Spray liquid arrives by hose, must pass an anti-drip valve, and leaves by a spray tip. This body joins the three on a drone's boom. 8,000 a year.

Datum: the underside of the boom's end, on the hole's axis; z up, mm.
- The boom has a vertical 13.0 mm hole, 20 long. A 3 mm spring pin crosses it at z 4, with its centre 6.45 from the axis.
- The hose ends in a push-in cartridge, 9.5 in diameter and 12 long, fitted from the top.
- The diaphragm valve fits a 20 mm round spigot with two 3 mm bayonet lugs, 5 from its end. It faces sideways, away from the pin, and closes on a seat in the spigot's middle.
- The tip's cap fits a 16 mm spigot that points down, with two like lugs 5 from its end.
- Flow is 0.59 L/min at 3 bar; the pump can reach 5 bar.
- Pesticides; caps and valves are removed often for cleaning.

All three ports lie in one plane, so I part the mould there and core each port with a slide. The lugs point square to that plane and form without further slides. Acetal suits it: it stands the liquid, and the bayonets slide on it without sticking.

The 12.9 mm stem fills the boom's hole up to a shoulder. A half-round groove takes the pin, which stops the body both turning and dropping. It crosses below the cartridge's seat, where the bore is only 6 mm, so about 2 mm of wall is left.

Liquid comes down the stem and through a 2.6 mm port into a ring chamber in the valve's spigot. It lifts the diaphragm and leaves through the seat in the middle to the spout. At 0.59 L/min the small port sees 1.9 m/s, a minor loss against 3 bar.

The valve's axis is 35 mm below the boom and the spout ends at 66 mm, so fingers can turn either bayonet.

The model, in OpenSCAD:

```openscad
// Nozzle body.

$fn = 96;
eps = 0.1;

BORE_DRAFT = 0.6;
BORE_SLOPE = tan(BORE_DRAFT);
NOZZLE_STEM = 12.9;
NOZZLE_TOP = 20;
NOZZLE_LOW = -66;
VALVE_Z = -35;
VALVE_X = 20;
VALVE_D = 20;
SPOUT_D = 16;
CARTRIDGE_D = 9.5;
CARTRIDGE_L = 12;
NOZZLE_PIN_Z = 4;
SPRING_PIN_D = 3;

LUG_D = 3;
LUG_AT = 5;

// Revolves (radius, height) points about z.
module turned(profile) {
    rotate_extrude() polygon(profile);
}

// Turns z to the valve's axis, along +x.
module on_valve() {
    translate([0, 0, VALVE_Z]) rotate([0, 90, 0]) children();
}

// A round rod along y, d wide in the middle and end_d at both ends.
module cross_rod(d, end_d, reach) {
    rotate([90, 0, 0])
        turned([[0, -reach], [end_d / 2, -reach], [d / 2, 0], [end_d / 2, reach], [0, reach]]);
}

module inlet() {
    seat = NOZZLE_TOP - CARTRIDGE_L;
    r = CARTRIDGE_D / 2;
    turned([
        [0, VALVE_Z + 4], [2.5, VALVE_Z + 4], [3, seat],
        [r - CARTRIDGE_L * BORE_SLOPE, seat], [r, NOZZLE_TOP],
        [r, NOZZLE_TOP + eps], [0, NOZZLE_TOP + eps]
    ]);
}

module outlet() {
    turned([
        [0, NOZZLE_LOW - eps], [4.4, NOZZLE_LOW - eps], [4.4, NOZZLE_LOW],
        [3.7, VALVE_Z + 2.2], [0, VALVE_Z + 2.2]
    ]);
}

module chamber() {
    on_valve() {
        // seat bore
        turned([[0, 0], [1.5, 0], [1.75, VALVE_X], [1.75, VALVE_X + eps], [0, VALVE_X + eps]]);
        // ring chamber
        turned([
            [3.9, 7], [7.3, 7], [7.6, VALVE_X], [7.6, VALVE_X + eps],
            [3.6, VALVE_X + eps], [3.6, VALVE_X]
        ]);
    }
    // passage from the inlet to the ring chamber
    translate([0, 0, VALVE_Z + 5.6]) rotate([0, 90, 0])
        cylinder(d1 = 2.6, d2 = 2.8, h = 8);
}

// Liquid comes down the upper bore into a ring chamber, lifts the valve's diaphragm, and leaves by the seat in its middle.
module nozzle_ports() {
    inlet();
    outlet();
    chamber();
}

module lugs(d) {
    cross_rod(LUG_D + 0.2, LUG_D - 0.1, d / 2 + 2.2);
}

difference() {
    union() {
        turned([
            [0, NOZZLE_TOP], [NOZZLE_STEM / 2 - 0.5, NOZZLE_TOP], [NOZZLE_STEM / 2, NOZZLE_TOP - 0.5],
            [NOZZLE_STEM / 2, 0], [7.6, 0], [7, -16], [10.5, -16.3], [10.5, -18], [6.5, -18.3],
            [6.5, NOZZLE_LOW + 14], [SPOUT_D / 2, NOZZLE_LOW + 11], [SPOUT_D / 2, NOZZLE_LOW], [0, NOZZLE_LOW]
        ]);
        on_valve()
            turned([[0, 0], [4, 0], [4.5, 4], [VALVE_D / 2, 5.3], [VALVE_D / 2, VALVE_X], [0, VALVE_X]]);
        translate([VALVE_X - LUG_AT, 0, VALVE_Z]) lugs(VALVE_D);
        translate([0, 0, NOZZLE_LOW + LUG_AT]) lugs(SPOUT_D);
    }
    translate([-NOZZLE_STEM / 2, 0, NOZZLE_PIN_Z])
        cross_rod(SPRING_PIN_D, SPRING_PIN_D + 0.2, NOZZLE_STEM / 2);
    nozzle_ports();
}
```
